This part carries the two pedestals of a tilting rotary table on a mill's bed, 200 mm deep, whose 12 mm T-slots for M10 bolts lie 50 mm apart, one of them under the tilt axis. With x along that axis and the origin under the platter's middle, the seats for both pedestals lie 21 mm over the bed: the drive's sole, 62 mm along x by 158, is centred at x = -147 with M6 screws at ±23 and y = ±69 and 6 mm pins at y = ±50; the tail's, 62 by 97, is centred at x = 118 with M6 screws at ±23 and y = ±41. Between them a cradle swings down to 23.4 mm over the bed, beyond x = -174 a motor housing hangs 47 mm over it, under flood coolant a 500 N cut along y at the platter's top, 210 mm over the bed, puts 105 N m about x into the part and the weights of a tilted cradle add to it, and 300 are needed a year.

The part is a flat slab with holes, so I mill it from C45 flat bar and grind both faces. The soles reach from x = -178 to 149. A length of 395 mm leaves 39.5 and 28.5 mm beyond them for a bolt slot at each end, over the middle T-slot. Two more slots open in each long edge; their closed ends are centred at y = ±45, so they take bolts at ±50.

All slots are 11 mm wide. Five are stepped to 23 mm, down to 8 mm over the bed: nut and washer, about 10.4 mm high, stay under the face where the cradle swings. The slot under the motor housing is plain, since a spanner swings better with the nut on top.

The M6 threads are 15 mm deep and blind, with 2.6 mm left under the drill's point. Two reamed 12 mm holes under the axis take pins that align the plate in the T-slot.

CAD program (CadQuery, mm):

```python
"""Base plate."""

import cadquery as cq

FIT = 0.02
PITCH = {3: 0.5, 4: 0.7, 5: 0.8, 6: 1, 25: 1.5}
TAP_ROOM, CONE = 2.5, 0.18  # pitches drilled beyond a blind thread; a drill's point, as a share of its diameter
DOWEL_D, DOWEL_L = 6, 16
BREAK = 0.4  # cut edges that a hand meets
FOOT_TAP = (6, 15)
BASE_X, BASE_L, BASE_W, BASE_T, BASE_CORNER, BASE_EDGE = -20, 395, 165, 21, 7, 0.6
SLOT_W, STEP_W, STEP_Z, SLOT_IN, SLOT_PITCH = 11, 23, 8, 37.5, 100
TENON_D = 12  # two reamed holes under the tilt axis take pins that locate in a T-slot
DRIVE = {"x": -147, "screws": (138, 46), "dowels": (-50, 50)}
TAIL = {"x": 118, "screws": (82, 46)}


def turned(corners):
    """A turned piece, from the corners (diameter, z) of its half section."""
    points = [(d / 2, z) for d, z in corners]
    return cq.Workplane("XZ").polyline(points).close().revolve(360, (0, 0), (0, 1))


def tapped(m, depth):
    """A blind thread going down from z = 0, in its deeper tap drill hole."""
    core, floor = m - PITCH[m], -depth - TAP_ROOM * PITCH[m]
    return turned([(0, 0), (m, 0), (m, -depth), (core, -depth), (core, floor), (0, floor - CONE * core)])


def reamed(d, depth):
    """A blind reamed hole going down from z = 0."""
    return turned([(0, 0), (d, 0), (d, -depth), (0, -depth - CONE * d)])


def open_slot(width, floor):
    """The cutter of a slot that runs out along +x from the origin, over an edge at x = SLOT_IN."""
    plane = cq.Workplane("XY", origin=(SLOT_IN, 0, floor))
    mouth = plane.polygon(4, width + 2 * BREAK).extrude(BASE_T)  # breaks the two corners of its mouth
    return plane.slot2D(2 * SLOT_IN + width, width).extrude(BASE_T).union(mouth)


SLOTS = [(BASE_X + i * SLOT_PITCH / 2, j * (BASE_W / 2 - SLOT_IN), 90 * j) for i in (-1, 1) for j in (-1, 1)] + [
    (BASE_X + i * (BASE_L / 2 - SLOT_IN), 0, 90 - 90 * i) for i in (-1, 1)]
STEPPED = [slot for slot in SLOTS if slot[2] != 180]  # under the motor cover the nut stands on top, where a spanner swings
FOOT_SCREWS = [(s["x"] + i * s["screws"][1] / 2, j * s["screws"][0] / 2)
               for s in (DRIVE, TAIL) for i in (-1, 1) for j in (-1, 1)]
DOWELS, TENONS = [(DRIVE["x"], y) for y in DRIVE["dowels"]], [(s["x"], 0) for s in (DRIVE, TAIL)]
DOWEL_HOLE = DOWEL_L / 2 + 2

base = (
    cq.Workplane("XY", origin=(BASE_X, 0, 0))
    .box(BASE_L, BASE_W, BASE_T, centered=(True, True, False))
    .edges("|Z").chamfer(BASE_CORNER)
    .faces("<Z").edges().chamfer(BREAK)
)
for width, floor, slots in (SLOT_W, 0, SLOTS), (STEP_W, STEP_Z, STEPPED):
    cutter = open_slot(width, floor)
    for x, y, way in slots:
        base = base.cut(cutter.rotate((0, 0, 0), (0, 0, 1), way).translate((x, y, 0)))
base = base.faces(">Z").edges().chamfer(BASE_EDGE)

for x, y in FOOT_SCREWS:
    base = base.cut(tapped(*FOOT_TAP).translate((x, y, BASE_T)))
for x, y in DOWELS:
    base = base.cut(reamed(DOWEL_D - FIT, DOWEL_HOLE).translate((x, y, BASE_T)))
base = base.cut(cq.Workplane("XY").pushPoints(TENONS).circle(TENON_D / 2).extrude(BASE_T))

result = base
```
